- The knuckle block of a right artificial hand. Wrist face x = 0, y toward the thumb, z toward the back.
- Four fingers, at y = ±12 and ±31, turn 90° together with one 5.95 mm shaft at x = 95, z = 14. Each has a fork 9.6 wide with room for an 8 mm radius.
- In each fork a 2 mm link starts from a 2 mm pin at x = 90.9, z = 9.9.
- Finger motor drive: its flat nose ends at x = 79, y = -12.5, z = -2, with an M3 thread. Its push rod and crank, 5.4 wide, pass at y = 0 between z = -1 and 20, and pull or push with 885 N.
- Thumb drive: swings 90° on an 8.94 bronze pivot at y = 14, z = -11.
- Palm walls: inner faces 77 apart; one M3 from each side at x = 77, z = 7.3.
- Back cover of the hand: goes on from above and meets the palm walls at z = 12.
- Hanging load: 216 N along x at the shaft.
- 20 a year.

The 885 N runs from drive to knuckle shaft and back. If this block joins the two directly, the force never reaches the palm. I estimate about 110 MPa in it, more than twice what a printed nylon part bears, so it is milled from 7075-T6.

A plate 4.5 thick, from x = 79 to 83.5, lies against the drive's nose and takes its countersunk screw. Four posts, 9 wide and 14 high, stand on it and fill the finger forks with 0.3 a side. Their rounded corners reach 7.4 from the shaft's axis, 0.6 short of the forks' 8. A 3 mm slit in each lets the link through, with its pin held on both sides.

The push rod and crank pass a window 6.4 wide, 0.5 clear on each side of the crank. Round the thumb's pivot, in a reamed 9 mm bore, the plate keeps a ring of 3. Ears reach back to x = 74 at both sides and give the palm's screws 4.5 of thread.

Hard anodising protects the bores in which shaft and pivot turn. A coat of 0.05 narrows a bore by 0.05, which is all the shaft's play, so both are first reamed that much larger and measure 6 and 9 when coated. The link pins' 2 mm holes and the M3 threads are plugged meanwhile and stay bare, or pins and screws would jam.

The model, in build123d:

```python
"""Right carrier."""

import math
from functools import cache
from typing import NamedTuple
from build123d import *

class Holes(NamedTuple):
    """Like holes that go down the Z of each place. thread: tapped so deep; sink: countersunk so wide."""
    places: list
    d: float
    depth: float
    thread: float = 0
    sink: float = 0
    reamed: bool = False
    through: bool = True


def facing(x, y, z):
    """Two places whose Z point out along +Y and -Y."""
    return [Pos(x, s * y, z) * Rot(-90 * s, 0, 0) for s in (1, -1)]


def polar(r, angle):
    return r * math.cos(math.radians(angle)), r * math.sin(math.radians(angle))


RIGHT = 1
ALONG_X = Rot(0, 90, 0)
PITCH = {2: 0.4, 2.5: 0.45, 3: 0.5, 4: 0.7, 8: 1.25}
CLEAR = {2: 2.4, 2.5: 2.9, 3: 3.4, 4: 4.5}
SINK = {2: 4.48, 3: 6.72, 4: 8.96}  # heads of ISO 10642
SEAM = 0.3
CASE_END = 17
SHAFT_D = 6
CRANK_Y = 12.5
PALM_END = 83.5
LID_Z = 12
KNUCKLE, FINGER_Y = (95, 14), {"Middle": 12, "Ring": -12, "Index": 31, "Little": -31}
FINGER_DRIVE = (62, -CRANK_Y, -2)
THUMB_DRIVE = (61.7, 14, -11)
TONGUE_W = 9
CARRIER_X = FINGER_DRIVE[0] + CASE_END
CARRIER_HALF = 38.5
CARRIER_EAR = (74, 34)
CARRIER_SCREW = (77, 7.3)
CARRIER_OUTLINE = [(8 - CARRIER_HALF, -1, 8), (1, -14.5, -5.5), (*THUMB_DRIVE[1:], 7.5), (26, -0.7, -4.2), (CARRIER_HALF - 1, 4.5, 1), (CARRIER_HALF - 4, 17.2, 4), (0, 12.5, 12),
                   (4 - CARRIER_HALF, 17.2, 4)]
POST_HALF, POST_CORNER, POST_SLIT, LINK_WINDOW = 7, 6, (3, -7.8, -0.5), (6.4, -1.5, 20.7)  # the slit's width, floor and top; the window's width, sill and top
THUMB_PIVOT_BORE = 9
ANCHOR = (5.8, 225)
LINK_ANCHOR = polar(*ANCHOR)
CUT = Mode.SUBTRACT


def flat(points, plane=Plane.XY):
    return plane * Face(Wire.make_polygon(points))


def belt(circles, plane=Plane.XY):
    """The face inside a belt that runs anticlockwise round circles (x, y, r); a negative r lies outside the belt, and 0 is a corner."""
    spans = []
    for (x0, y0, r0), (x1, y1, r1) in zip(circles, [*circles[1:], circles[0]]):
        a = math.atan2(y1 - y0, x1 - x0) - math.acos((r0 - r1) / math.hypot(x1 - x0, y1 - y0))
        spans.append([Vector(x + r * math.cos(a), y + r * math.sin(a)) for x, y, r in ((x0, y0, r0), (x1, y1, r1))])
    edges = []
    for (a, b), (c, _) in zip(spans, [*spans[1:], spans[0]]):
        edges += [Edge.make_line(a, b)] + ([Edge.make_tangent_arc(b, b - a, c)] if (c - b).length > 1e-6 else [])
    return plane * Face(Wire(edges))


def rod(d, z0, z1, mode=Mode.ADD):
    with Locations((0, 0, (z0 + z1) / 2)):
        Cylinder(d / 2, abs(z1 - z0), mode=mode)


def block(xs, ys, zs, mode=Mode.ADD):
    with Locations(tuple(sum(span) / 2 for span in (xs, ys, zs))):
        Box(*(abs(b - a) for a, b in (xs, ys, zs)), mode=mode)


def both(size):
    return -size / 2, size / 2


def countersink(d, sink, depth, above):
    """A hole with the seat of a countersunk head, and the head's way so far above it."""
    profile = flat([(0, -depth), (d / 2, -depth), (d / 2, (d - sink) / 2), (sink / 2, 0), (sink / 2, above), (0, above)], Plane.XZ)
    add(Solid.revolve(profile, 360, Axis.Z), mode=CUT)


def drill(*sets):
    for holes in sets:
        with Locations(*holes.places):
            if holes.thread and not holes.through:
                rod(holes.d - PITCH[holes.d], -holes.depth, 0, CUT)
            if holes.sink:
                countersink(holes.d, holes.sink, holes.depth, 0.5)
            else:
                rod(holes.d, -(holes.thread or holes.depth), 0, CUT)


KNUCKLE_AT = Pos(KNUCKLE[0], 0, KNUCKLE[1])
POST_SPAN = (FINGER_Y["Index"] + TONGUE_W / 2, FINGER_Y["Middle"] - TONGUE_W / 2)
POST_BORES = Holes(facing(KNUCKLE[0], POST_SPAN[0], KNUCKLE[1]), SHAFT_D, POST_SPAN[0] - POST_SPAN[1], reamed=True)
ANCHOR_HOLES = Holes([KNUCKLE_AT * at for finger in ("Index", "Middle") for at in facing(LINK_ANCHOR[0], FINGER_Y[finger] + TONGUE_W / 2, LINK_ANCHOR[1])], 2, TONGUE_W)
EAR_THREADS = Holes(facing(CARRIER_SCREW[0], CARRIER_HALF, CARRIER_SCREW[1]), 3, CARRIER_HALF - CARRIER_EAR[1], thread=CARRIER_HALF - CARRIER_EAR[1])


def nose_holes(side):
    """In the carrier: for the finger drive's screw, and for the thumb drive's pivot."""
    screw, pivot = ([Pos(PALM_END, side * y, z) * ALONG_X] for _, y, z in (FINGER_DRIVE, THUMB_DRIVE))
    return Holes(screw, CLEAR[3], PALM_END - CARRIER_X, sink=SINK[3]), Holes(pivot, THUMB_PIVOT_BORE, PALM_END - CARRIER_X, reamed=True)


def carrier_outline(x, play=0):
    return belt([(y, z, r + play) for y, z, r in CARRIER_OUTLINE], Plane.YZ.offset(x))


def link_window():
    wide, sill, top = LINK_WINDOW
    with BuildSketch(Plane.YZ.offset(CARRIER_X), mode=Mode.PRIVATE) as window:
        with Locations((0, (sill + top) / 2)):
            RectangleRounded(wide, top - sill, 1.6)
    return window.sketch


@cache
def make_right_carrier():
    (ear_x, ear_y), (slit, floor, top), length = CARRIER_EAR, POST_SLIT, PALM_END - CARRIER_EAR[0]
    root, corner = PALM_END - KNUCKLE[0], POST_HALF - POST_CORNER
    post = belt([(root, -POST_HALF, 0), (corner, -corner, POST_CORNER), (corner, corner, POST_CORNER), (root, POST_HALF, 0)], Plane.XZ)
    with BuildPart() as part:
        extrude(carrier_outline(ear_x), length, dir=(1, 0, 0))
        block((ear_x, CARRIER_X), both(2 * ear_y), both(80), CUT)
        block((ear_x, CARRIER_X), both(100), (LID_Z - SEAM, 40), CUT)
        extrude(link_window(), length, mode=CUT)
        # a post for each finger, slit for its link
        for y in FINGER_Y.values():
            extrude(Pos(0, y, 0) * KNUCKLE_AT * post, TONGUE_W / 2, both=True)
            with BuildSketch(Plane.YZ.offset(KNUCKLE[0] + floor)):
                with Locations((y, KNUCKLE[1] + top - POST_HALF)):
                    SlotOverall(2 * POST_HALF, slit, rotation=90)
            extrude(amount=POST_HALF - floor, mode=CUT)
        drill(POST_BORES, ANCHOR_HOLES, EAR_THREADS, *nose_holes(RIGHT))
    return part.part


result = make_right_carrier()
```
